This housing carries a robot's rolling forearm on top of its elbow. Datum: elbow axis; y rearward, z up, x sideways (mm). The roll axis lies along y at z 230.

- Elbow: ledges at z 148, beyond x ±108; M12 threads at x ±124, y −80 and 45; 8 mm pins at (122, −58) and (−122, 23).
- Spindle bearings: Ø210 outside, y −88 to −2. Ahead of them a Ø240 × 15 seal, front at y −112.
- Reducer: Ø182 body, Ø222 flange seated at y 57, twelve M8 on Ø203 from 15°. The spindle's bearings set its centre.
- Gear case: face at y 105, Ø224 × 9 spigot in the rear mouth, seven M6 on a 122 mm radius, every 35° from −15°.
- Cable guide plate: at z 372, M8 at x ±48, y −72.5 and 52.5.
- Roll zero: an 8 mm reamed hole, 12 deep, in the barrel's side at x −132, y −28, z 230. A two-pin gauge fits it and the forearm's hole at y −128 only at zero.
- Loads: 3,000 N m tipping the forearm, 1,225 N m about the roll axis.
- Grease-tight, with an inlet and an outlet for grease. 400 a year.

Bearings, seal and reducer share one axis, so the part is a barrel, bored from both ends. I cast it in ductile iron in a sand core package and mill the feet first, as the datum for both ends.

The barrel is 264 mm across. That leaves 27 mm of wall round the bearings.

The ledge screws stand at x ±124, under the barrel's overhang, where the gap above the foot is only about 15 mm. A screw can't be put in there. So bosses run up the barrel's sides to z 274, and long M12 screws pass down through them. The tipping moment pulls on a pair of screws with about 3,000 / 0.125 / 2 = 12 kN each.

The reducer's bore is 0.6 mm wide of its body. The bearings can then centre it before its screws are tightened, and the two don't fight. O-ring glands lie round this bore and round the rear mouth. Four posts carry the guide plate, and two M10 plugs in the side serve the grease.

The model, in FreeCAD:

```python
"""J4 housing."""

import math
import FreeCAD as App
import Part
from FreeCAD import Vector

UP, DOWN, LEFT, REAR, FRONT = (0, 0, 1), (0, 0, -1), (-1, 0, 0), (0, 1, 0), (0, -1, 0)


class Cut:
    """Round machined features in the face that looks toward `way` at `level`. Spots are (y, z), (x, z) or (x, y)."""

    def __init__(self, kind, way, level, d, depth, spots, through=False, head=()):
        self.kind = kind  # seat (bored to fit, with a lead-in), recess, drill, tap, ream or jig ream
        self.way = way
        self.level = level
        self.d = d
        self.depth = depth
        self.spots = spots
        self.through = through
        self.head = head  # counterbore: diameter, depth


def polar(r, angle, about=(0, 0)):
    return about[0] + r * math.cos(math.radians(angle)), about[1] + r * math.sin(math.radians(angle))


def circle_of(count, d, first=0, about=(0, 0)):
    return tuple(polar(d / 2, first + 360 * k / count, about) for k in range(count))


def corners(a, b, about=(0, 0)):
    return tuple((about[0] + i * a / 2, about[1] + j * b / 2) for i, j in ((-1, -1), (1, -1), (1, 1), (-1, 1)))


def sealed(pilot, cord, play=0):
    """The gland of an O-ring that a flange squeezes by a fifth, and the pilot under it."""
    gland = Cut("recess", pilot.way, pilot.level, pilot.d + 2.8 * cord, 0.8 * cord, pilot.spots)
    return gland, Cut(pilot.kind, pilot.way, pilot.level - sum(pilot.way) * gland.depth, pilot.d + play,
                      pilot.depth - gland.depth, pilot.spots, pilot.through)


def paired(half):
    """A hole pattern from its half at u > 0."""
    return (*half, *((-u, v) for u, v in reversed(half)))


HOUSING_FIT = 0.03
PITCH = {3: 0.5, 4: 0.7, 5: 0.8, 6: 1, 8: 1.25, 10: 1.5, 12: 1.75, 16: 2, 20: 2.5}
TAP_DRILL = {3: 2.5, 4: 3.3, 5: 4.2, 6: 5, 8: 6.8, 10: 8.5, 12: 10.2, 16: 14, 20: 17.5}
CLEAR = {3: 3.4, 4: 4.5, 5: 5.5, 6: 6.6, 8: 9, 10: 11, 12: 13.5, 16: 17.5, 20: 22}
FIXTURE_D = 9  # holes for the studs that hold a casting on the machine
CORD = 3
SELF_CENTRING = 0.6  # round the reducer's case, which the spindle's bearings centre before the case screws are tightened
ROLL_Z = 230  # J4 above the elbow
ROLL_AXIS = (0, ROLL_Z)
ROLL_FLANGE_D, ROLL_BODY_D = 222, 182
ROLL_FLANGE_Z = 22  # from the reducer's output face
BARREL_R = 132
BARREL_Y = (-112, 105)
LEDGE_X, LEDGE_Z = 108, 148  # where the J4 housing stands
SIDE_BOSS_X, SIDE_BOSS_Y, SIDE_BOSS_D, SIDE_BOSS_TOP = 146, (-80, 45), 36, 274
BARREL_HOLES = Cut("drill", UP, 310, CLEAR[12], 310 - LEDGE_Z, paired(tuple((124, y) for y in SIDE_BOSS_Y)), True, (20, 311 - SIDE_BOSS_TOP))
BARREL_DOWELS = Cut("ream", DOWN, LEDGE_Z, 8, 13, ((122, -58), (-122, 23)))
POST_TOP, POST_D = 372, 26
POST_THREADS = Cut("tap", UP, POST_TOP, 8, 13, corners(96, 125, (0, -10)))
ROLL_SEAL, ROLL_BEARING, ROLL_OUTPUT_Y = (210, 240, 15), (150, 210, 86), 35  # a preloaded pair of 32930 takes three quarters of the forearm's 3000 N m off the reducer
ROLL_SEAL_SEAT = Cut("seat", FRONT, BARREL_Y[0], ROLL_SEAL[1], ROLL_SEAL[2], (ROLL_AXIS,))
ROLL_RELIEF = Cut("recess", FRONT, BARREL_Y[0] + ROLL_SEAL[2], 222, 7, (ROLL_AXIS,))
ROLL_BEARING_SEAT = Cut("seat", FRONT, ROLL_RELIEF.level + ROLL_RELIEF.depth, ROLL_BEARING[1] - HOUSING_FIT, ROLL_BEARING[2] + 3, (ROLL_AXIS,))
ROLL_BEARING_Y = ROLL_BEARING_SEAT.level + 2
BARREL_CORE_D = 200
BARREL_GREASE = Cut("tap", LEFT, -BARREL_R, 10, BARREL_R - BARREL_CORE_D / 2, ((ROLL_BEARING_Y + ROLL_BEARING[2] / 2, ROLL_Z), (12, ROLL_Z)), True)  # inlet and outlet
BARREL_ZERO = Cut("jig ream", LEFT, -BARREL_R, 8, 12, ((-28, ROLL_Z),))
ROLL_SEAT_Y = ROLL_OUTPUT_Y + ROLL_FLANGE_Z
ROLL_MOUTH = Cut("seat", REAR, BARREL_Y[1], ROLL_FLANGE_D + 2, BARREL_Y[1] - ROLL_SEAT_Y, (ROLL_AXIS,))
ROLL_PILOT = Cut("seat", REAR, ROLL_SEAT_Y, ROLL_BODY_D, 27, (ROLL_AXIS,), True)
ROLL_THREADS = Cut("tap", REAR, ROLL_SEAT_Y, 8, 18, circle_of(12, 203, 15, ROLL_AXIS))
CASE_SCREW_R = 122
CASE_SCREWS = tuple(polar(CASE_SCREW_R, angle, ROLL_AXIS) for angle in range(-15, 196, 35))
BARREL_BAND = (272, 22)
CASE_LUG_D = 34
BARREL_LUG_L = 35
BARREL_THREADS = Cut("tap", REAR, BARREL_Y[1], 6, 16, CASE_SCREWS)
BARREL_FIXTURE = [Cut("drill", REAR, 63, FIXTURE_D, 161, paired(((137, 184),)), True), Cut("drill", UP, 170, FIXTURE_D, 18, paired(((137.5, -17),)), True)]


def point(way, level, spot=(0, 0)):
    u, v = spot
    return Vector(level, u, v) if way[0] else Vector(u, level, v) if way[1] else Vector(u, v, level)


def rods(d, spots, start, end):
    """Cylinders along Y at (x, z) spots."""
    return [Part.makeCylinder(d / 2, end - start, Vector(x, start, z), Vector(0, 1, 0)) for x, z in spots]


def block(x, y0, y1, z0, z1, r):
    """A box from -x to x with rounded upright edges."""
    box = Part.makeBox(2 * x, y1 - y0, z1 - z0, Vector(-x, y0, z0))
    upright = [e for e in box.Edges if abs(e.CenterOfMass.z - (z0 + z1) / 2) < 0.01]
    return box.makeFillet(r, upright)


def spun(points):
    """Revolves (r, z) points about z."""
    wire = Part.makePolygon([Vector(r, 0, z) for r, z in (*points, points[0])])
    return Part.Face(wire).revolve(Vector(0, 0, 0), Vector(0, 0, 1), 360)


def lead_in(cut):
    return {"seat": 1, "ream": 0.4}.get(cut.kind, 0)


def pilot_drill(cut):
    """Diameter and depth of the drill that goes ahead of a tap or reamer."""
    if cut.kind == "tap":
        return TAP_DRILL[cut.d], cut.depth + 2 * PITCH[cut.d]
    return cut.d - 0.3, cut.depth + 1


def machine(body, *cuts):
    """Bores, drills and taps the body."""
    for cut in cuts:
        r, lead, floor = cut.d / 2, lead_in(cut), -cut.depth - cut.through
        if cut.head:
            wall = [(cut.head[0] / 2, 0), (cut.head[0] / 2, -cut.head[1]), (r, -cut.head[1])]
        else:
            wall = [(r + lead, 0), (r, -lead)] if lead else [(r, 0)]
        end = [(r, floor), (0, floor)]
        if cut.kind in ("tap", "ream") and not cut.through:
            d, depth = pilot_drill(cut)
            end = [(r, floor), (d / 2, floor), (d / 2, -depth), (0, -depth - d / 2 * math.tan(math.radians(20)))]
        elif cut.kind == "drill" and not cut.through:
            end = [(r, floor), (0, floor - r * math.tan(math.radians(20)))]
        tool = spun([(0, 0), *wall, *end])
        turn = App.Rotation(Vector(0, 0, 1), Vector(*cut.way))
        for spot in cut.spots:
            place = App.Placement(point(cut.way, cut.level, spot), turn)
            body = body.cut(tool.transformed(place.toMatrix()))
    return body


def barrel_casting():
    (front, rear), r = SIDE_BOSS_Y, SIDE_BOSS_D / 2
    barrel = rods(2 * BARREL_R, (ROLL_AXIS,), *BARREL_Y)[0]
    pieces = rods(BARREL_BAND[0], (ROLL_AXIS,), BARREL_Y[1] - BARREL_BAND[1], BARREL_Y[1])
    pieces += rods(CASE_LUG_D, BARREL_THREADS.spots, BARREL_Y[1] - BARREL_LUG_L, BARREL_Y[1])
    for y in SIDE_BOSS_Y:
        pieces.append(block(SIDE_BOSS_X, y - r, y + r, LEDGE_Z + 10, SIDE_BOSS_TOP, r - 4))
        pieces += rods(16, BARREL_FIXTURE[0].spots, y - r, y + r)  # flats for the drill
    foot = block(SIDE_BOSS_X, front - r, rear + r, LEDGE_Z, LEDGE_Z + 22, r - 4)
    foot = foot.cut(Part.makeBox(2 * LEDGE_X, 400, 5, Vector(-LEDGE_X, -200, LEDGE_Z)))
    foot = foot.cut(Part.makeBox(400, rear - front - 64, 5, Vector(-200, front + 32, LEDGE_Z)))
    pieces.append(foot)
    for x, y in POST_THREADS.spots:
        pieces.append(Part.makeCylinder(POST_D / 2, POST_TOP - ROLL_Z, Vector(x, y, ROLL_Z)))
    housing = barrel.multiFuse(pieces).removeSplitter()
    core = rods(BARREL_CORE_D, (ROLL_AXIS,), BARREL_Y[0], ROLL_SEAT_Y - ROLL_PILOT.depth)[0]
    return housing.cut(core)


def make_j4_housing():
    housing = machine(barrel_casting(), ROLL_SEAL_SEAT, ROLL_RELIEF, ROLL_BEARING_SEAT, *sealed(ROLL_MOUTH, CORD),
                      *sealed(ROLL_PILOT, CORD, SELF_CENTRING), ROLL_THREADS, BARREL_THREADS,
                      POST_THREADS, BARREL_HOLES, BARREL_DOWELS, *BARREL_FIXTURE, BARREL_GREASE, BARREL_ZERO)
    return housing.removeSplitter()


result = make_j4_housing()
Part.show(result)
```
